- The roof of a racing quadcopter's electronics bay, which ties four posts together and carries two fittings.
- Origin at the frame's centre, x aft. Posts of 5 mm, tapped M3, at (±25, ±12.5) mm; screws from above.
- A fin stands on the two front screws. Its toggle passes through the roof at (-11.6, 0) and locks with a quarter turn. The stem is 2.8 mm and the bar 6.6 x 2.9 mm, lying across the frame when locked.
- A knock on the fin presses its tail down on the roof with 40 N, at x = -9.9.
- An antenna holder pushes on from behind. Its jaws suit 1.5 mm sheet and grip on both sides of the centre line, 11.8 mm out, from x = 15 to 21. Its neck, 10.4 mm wide at the front, reaches forward to x = 20 on the centre line. The sheet slides in between its side walls, which are 31.6 mm apart.
- A video transmitter hangs underneath on a cable tie.
- Light weight matters. 300 a year; the shop cuts sheet, but has no carbon or glass laminate.

The holder's jaws set the thickness, so this is 1.5 mm phenolic laminate, routed with the windows first and the outline last.

A slot of 8 x 3.2 mm lets the toggle's bar drop through lengthwise. After the quarter turn the bar overlaps the sheet by 1.7 mm on each side. The 40 N from the fin's tail acts 15.1 mm behind the front posts and 34.9 mm ahead of the rear ones, so it bends the plate with about 420 N mm. About 19 mm of width is left there beside the slot and windows, which gives about 60 MPa. The laminate takes roughly 100, and the rest is kept for sharper knocks.

The tail is notched to a V, leaving a leg on each side for the jaws and room for the neck between them. Four windows save weight. Two slots of 4 x 1.4 mm take the cable tie. The screw holes are 3.1 mm with 0.3 mm lead-ins on top, and the sheet is rounded into an ear about each one.

CAD program (CadQuery, mm):

```python
"""Top plate."""

import cadquery as cq

LEAD_IN = 0.3
M3_CLEAR = 3.1
POST_X, POST_Y = 25, 12.5
TOP_T = 1.5
POSTS = [(x, y) for x in (-POST_X, POST_X) for y in (-POST_Y, POST_Y)]
EAR_R = 3
TOP_EDGE = [(-25.2, 0, 25), (-POST_X - 3.4, 12.8, EAR_R), (-POST_X - 0.8, 16, EAR_R), (-19.5, 14, 10), (-13.5, 15.5, 14), (-4, 14.1, 40), (6.5, 15.5, 20),
            (12, 14.4, 20), (19.5, 14.4, 8), (POST_X + 2.5, 16, EAR_R), (POST_X + 3.4, 10.7, EAR_R), (20, 5.5, 15), (14.3, 0, 3)]  # inside the antenna holder
FRONT_WINDOW = [(-18.5, 7.2, 1), (-6.7, 7.2, 1.5), (-4.9, 9, 1.2), (-4.9, 11.3, 1), (-14.5, 11.3, 6), (-18.5, 9.9, 1)]
REAR_WINDOW = [(-1.8, 3.3, 0.9), (3.7, 3.3, 3), (7.3, 6.8, 5), (12.8, 6.8, 0.9), (12.8, 9.7, 1.5), (10, 11.3, 5), (1.8, 11.3, 3), (-1.8, 5.9, 2)]
MID_SLOT_X, MID_SLOT_L, MID_SLOT_W, MID_SLOT_R = -11.2, 8, 3.2, 0.9
TIE_SLOT_X, TIE_SLOT_Y, TIE_SLOT_L, TIE_SLOT_W = 11.7, 3.2, 4, 1.4


def outline(corners):
    """A polygon whose corners (x, y, radius) are rounded."""
    points = [(x, y) for x, y, _ in corners]
    shape = cq.Sketch().polygon(points + points[:1])
    for x, y, radius in corners:
        shape = shape.vertices(cq.selectors.NearestToPointSelector((x, y, 0))).fillet(radius).reset()
    return shape


def both_sides(half):
    """Corners at +y, and their mirror images."""
    return half + [(x, -y, r) for x, y, r in reversed(half) if y]


plate = cq.Workplane("XY").placeSketch(outline(both_sides(TOP_EDGE)[::-1])).extrude(TOP_T)

for corners in (FRONT_WINDOW, REAR_WINDOW):
    window = cq.Workplane("XY").placeSketch(outline(corners)).extrude(TOP_T)
    plate = plate.cut(window).cut(window.mirror("XZ"))

mid_slot = (
    cq.Workplane("XY")
    .center(MID_SLOT_X, 0)
    .rect(MID_SLOT_L, MID_SLOT_W)
    .extrude(TOP_T)
    .edges("|Z")
    .fillet(MID_SLOT_R)
)
tie_slots = (
    cq.Workplane("XY")
    .pushPoints([(TIE_SLOT_X, TIE_SLOT_Y), (TIE_SLOT_X, -TIE_SLOT_Y)])
    .slot2D(TIE_SLOT_L, TIE_SLOT_W)
    .extrude(TOP_T)
)
plate = plate.cut(mid_slot).cut(tie_slots)

result = (
    plate.faces(">Z")
    .workplane(origin=(0, 0, TOP_T))
    .pushPoints(POSTS)
    .cskHole(M3_CLEAR, M3_CLEAR + 2 * LEAD_IN, 90)
)
```
